Loose silicon dies must not reach the drain of a dicing saw, so a strainer stands in its sump and is lifted out by hand for cleaning, without tools; 200 a year. The sump is 109 mm wide inside and runs 58 mm back from the case's rear wall to its own back, where a drain of 35 mm bore leaves level with the floor; its lid is 119 mm above the floor, and the hand comes in from the front. About 4 L/min of deionised water and slurry flows through, and if the strainer clogs, the water must still get away before it stands 65 mm deep, where it would spill over onto the drives.

Nothing may need undoing, so the strainer simply stands on the sump's floor on a foot of 26. It is 304, 1.21 thick, laser-cut, folded, welded and passivated. Its width of 107 leaves 1 at each side, or 2 if it is pushed over, no more than a slot.

Seventeen slots, 2 wide and 34 high, hold back larger dies that meet them flat; whether thin ones slip through on edge is to be tested. They give 17 × 2 × 34 = 1,156 mm², more than the drain's 968. The slots run down through the bend and into the foot, so the last water drains too; ending above the bend, they would leave a puddle behind a sill.

The screen is only 38.5 high. When it clogs, water runs over the top 27 below the level at which the drives get wet. A tab 28 wide rises another 25 at one side and is bent forward by 20 as a grip, above that overflow.

The overflow works only while the screen stands clear of the drain, and its weight doesn't keep it there. Clogged, with water 38.5 deep before it, it is pushed back with 9,810 × 0.0385² / 2 × 0.107 = 0.78 N. Its own 0.7 N and the 1.0 N of water on its foot hold it, at a friction of 0.3, with only 0.5 N. Alone it would slide the 28 to the sump's back and cover the drain, and the water would rise to the drives. So two cheeks of the same sheet, 15 deep and as high as the screen, are welded upright behind its ends, outside the slots. After 13 they meet the sump's back and keep the screen 15 before the drain. Between them the overflow has 15 × 104.6 = 1,569 mm² to fall through, more than the drain's 968. Cheeks of 27 would hold it where it stands, but make it 53 deep with its foot, and it is lifted out through the 48 between the table's bellows and the case's rear wall. With these it is 41.

CAD program (FreeCAD, mm):

```python
"""Strainer. Stands before the drain and keeps loose dies out of it; it lifts out by its tab.

Drawn in its place in the saw: X runs right, Y back and Z up from the floor under the middle of the cabinet's front.
The sump's floor is at CASE_FLOOR, and the back of the case's rear wall at WALL_Y.
"""

import math

import FreeCAD as App
import Part
from FreeCAD import Vector

THIN = 1.21
SHEET = 1.52
DECK_Z = 756
WALL_Y = 417
CASE_FLOOR = DECK_Z + SHEET
SUMP_XS = (-272, -163)
STRAINER_Y, STRAINER_TOP, STRAINER_TAB, WEIR_TOP = 447, 821, (-268, -240), 796
STRAINER_SLOT, STRAINER_PITCH, STRAINER_SLOTS = (34, 2), 6, 17  # the slots run down through the bend
STRAINER_CHEEK = 15  # depth behind the screen; with the foot it must pass between bellows and rear wall


def block(xs, ys, zs):
    return Part.makeBox(abs(xs[1] - xs[0]), abs(ys[1] - ys[0]), abs(zs[1] - zs[0]), Vector(min(xs), min(ys), min(zs)))


def sheet_side(x, radius):
    """One side of the sheet, from the foot's edge to the tab's, with its radius at both bends."""
    y = STRAINER_Y - 2 * THIN
    low, high = CASE_FLOOR + 2 * THIN, STRAINER_TOP - 2 * THIN
    d = radius * math.sqrt(0.5)
    foot = Vector(x, STRAINER_Y - 26, low - radius)
    a, b = Vector(x, y, low - radius), Vector(x, y + radius, low)
    c, e = Vector(x, y + radius, high), Vector(x, y, high + radius)
    tip = Vector(x, STRAINER_Y - 20, high + radius)
    edges = [
        Part.LineSegment(foot, a).toShape(),
        Part.Arc(a, Vector(x, y + d, low - d), b).toShape(),
        Part.LineSegment(b, c).toShape(),
        Part.Arc(c, Vector(x, y + d, high + d), e).toShape(),
        Part.LineSegment(e, tip).toShape(),
    ]
    return edges, foot, tip


def slot(x):
    """A slot with a round top, cut forward from behind the wall to one pitch before its rear face."""
    y, r = STRAINER_Y + 1, STRAINER_SLOT[1] / 2
    bottom, top = CASE_FLOOR - STRAINER_SLOT[0], CASE_FLOOR + STRAINER_SLOT[0]
    left, right = Vector(x - r, y, top - r), Vector(x + r, y, top - r)
    low_left, low_right = Vector(x - r, y, bottom), Vector(x + r, y, bottom)
    wire = Part.Wire([
        Part.LineSegment(low_left, left).toShape(),
        Part.Arc(left, Vector(x, y, top), right).toShape(),
        Part.LineSegment(right, low_right).toShape(),
        Part.LineSegment(low_right, low_left).toShape(),
    ])
    return Part.Face(wire).extrude(Vector(0, -STRAINER_PITCH - 1, 0))


xs = (SUMP_XS[0] + 1, SUMP_XS[1] - 1)

# Sheet, bent at an inner radius of one thickness
outer, outer_foot, outer_tip = sheet_side(xs[0], 2 * THIN)
inner, inner_foot, inner_tip = sheet_side(xs[0], THIN)
ends = [Part.LineSegment(outer_foot, inner_foot).toShape(), Part.LineSegment(outer_tip, inner_tip).toShape()]
section = Part.Wire(Part.sortEdges(outer + inner + ends)[0])
strainer = Part.Face(section).extrude(Vector(xs[1] - xs[0], 0, 0))

for beside_tab in zip(xs, STRAINER_TAB):
    strainer = strainer.cut(block(beside_tab, (WALL_Y, STRAINER_Y), (WEIR_TOP, STRAINER_TOP)))

first_x = sum(xs) / 2 - STRAINER_PITCH * (STRAINER_SLOTS - 1) / 2
strainer = strainer.cut([slot(first_x + i * STRAINER_PITCH) for i in range(STRAINER_SLOTS)])

# Cheeks, welded on outside the slots, meet the sump's back before the screen can cover the drain; the weld takes them half into the sheet
for cheek_xs in ((xs[0], xs[0] + THIN), (xs[1] - THIN, xs[1])):
    strainer = strainer.fuse(block(cheek_xs, (STRAINER_Y - THIN / 2, STRAINER_Y + STRAINER_CHEEK), (CASE_FLOOR, WEIR_TOP)))

result = strainer
Part.show(result)
```
